One of two brackets between which a camera mast folds on top of an inspection robot. The mast is set by hand anywhere from flat, pointing back, to upright.

- Datum: the mast's pivot, x forward, z up, in mm.
- Cover plate below: top face at z −5.5, ending at x −5. M3 screws come up through it at x 5.5 and 11.5 and reach 5 above it.
- Mast foot: beside the bracket, with a 0.5 friction washer between. An M3 clamp screw passes through the bracket into the foot.
- A 3 mm pin in the foot, 6 from the pivot along the mast, reaches 4 into the bracket. It must meet a stop at both ends of the travel.
- Load: a careless push of 50 N, 119 from the pivot, on the pair.
- 40 a year. Weather: drips and dust.

The stop pin sets the load. A push gives 50 × 119/6 = 990 N at its radius. If only one bracket's pin touches, it bears on 3 × 4 mm with 83 MPa, which 6061 takes easily. The bracket is 6 mm thick.

The pin runs in an arc slot 3.4 mm wide that spans the 90° of travel, so one cut makes both stops. The rear top corner is rounded to 10 mm about the pivot. That leaves an even 2.3 mm of metal outside the slot.

The foot runs forward to x 15, past both screws. With the mast upright, the push tips the bracket about that edge and pulls the rear screw with about 290 N, or 580 N if one bracket takes it all. Its M3 thread is 6 mm deep, so the screws do not bottom.

The profile, 3.2 mm pivot hole and slot are milled, and the part is turned over and faced. The foot is tapped in a jig. Anodised black.

CAD program (CadQuery, mm):

```python
"""Mast lug, drawn lying on its side: the origin is the mast's pivot at mid-thickness, X is forward and Y is the brief's z."""

from math import cos, degrees, radians, sin
import cadquery as cq

PITCH = {2: 0.4, 3: 0.5, 4: 0.7, 5: 0.8, 14: 1, 15: 1}
TAP_DRILL = {3: 2.5, 4: 3.3}
THIN = 1.5
PLATE = 3
BAR = 6
GASKET_GAP = 1
HULL_TOP = 70
DECK_Z = HULL_TOP + GASKET_GAP
DECK_TOP = DECK_Z + THIN
REAR_TOP = DECK_TOP + BAR
REAR_LID_Z = REAR_TOP + GASKET_GAP
REAR_LID_TOP = REAR_LID_Z + PLATE
PIVOT_HOLE = 3.2
PIN_D = 3
PIN_R = 6
SLOT_W = 3.4
MAST_PIVOT = (-161, 88)
MAST_SLOPE = 12
MAST_RANGE = (-78, 12)
MAST_LUG_X, MAST_LUG_SCREWS, NOSE_R = 15, (5.5, 11.5), 10  # from the pivot


def polar(radius, angle, centre=(0, 0)):
    return (centre[0] + radius * cos(radians(angle)), centre[1] + radius * sin(radians(angle)))


def stop_slot(start, end):
    """The arc in which a stop pin runs; the pin meets its ends at these two angles."""
    play = degrees((SLOT_W - PIN_D) / 2 / PIN_R)
    start, end = start + play, end - play
    middle = (start + end) / 2
    inner, outer = PIN_R - SLOT_W / 2, PIN_R + SLOT_W / 2
    return (
        cq.Workplane("XY")
        .moveTo(*polar(outer, start))
        .threePointArc(polar(outer, middle), polar(outer, end))
        .threePointArc(polar(SLOT_W / 2, end + 90, polar(PIN_R, end)), polar(inner, end))
        .threePointArc(polar(inner, middle), polar(inner, start))
        .threePointArc(polar(SLOT_W / 2, start - 90, polar(PIN_R, start)), polar(outer, start))
        .close()
    )


MAST_LUG_FOOT = REAR_LID_TOP - MAST_PIVOT[1]
MAST_LUG_FOOT_HOLES = [(x, 0) for x in MAST_LUG_SCREWS]
MAST_LUG_THREAD = 6


def mast_lug_slot():
    return stop_slot(*(180 - MAST_SLOPE + angle for angle in MAST_RANGE))


def foot_holes(diameter, depth):
    return (
        cq.Workplane("XZ", origin=(0, MAST_LUG_FOOT, 0))
        .pushPoints(MAST_LUG_FOOT_HOLES)
        .circle(diameter / 2)
        .extrude(-depth)
    )


part = (
    cq.Workplane("XY")
    .polyline([(-NOSE_R, MAST_LUG_FOOT), (MAST_LUG_X, MAST_LUG_FOOT), (MAST_LUG_X, NOSE_R), (-NOSE_R, NOSE_R)])
    .close()
    .extrude(BAR / 2, both=True)
    .edges("|Z and >Y")
    .fillet(NOSE_R)
    .cut(cq.Workplane("XY").circle(PIVOT_HOLE / 2).extrude(BAR / 2, both=True))
    .cut(mast_lug_slot().extrude(BAR / 2, both=True))
)

# Blind threads, drilled three pitches deeper.
part = part.cut(foot_holes(3, MAST_LUG_THREAD))
part = part.cut(foot_holes(TAP_DRILL[3], MAST_LUG_THREAD + 3 * PITCH[3]))

result = part
```
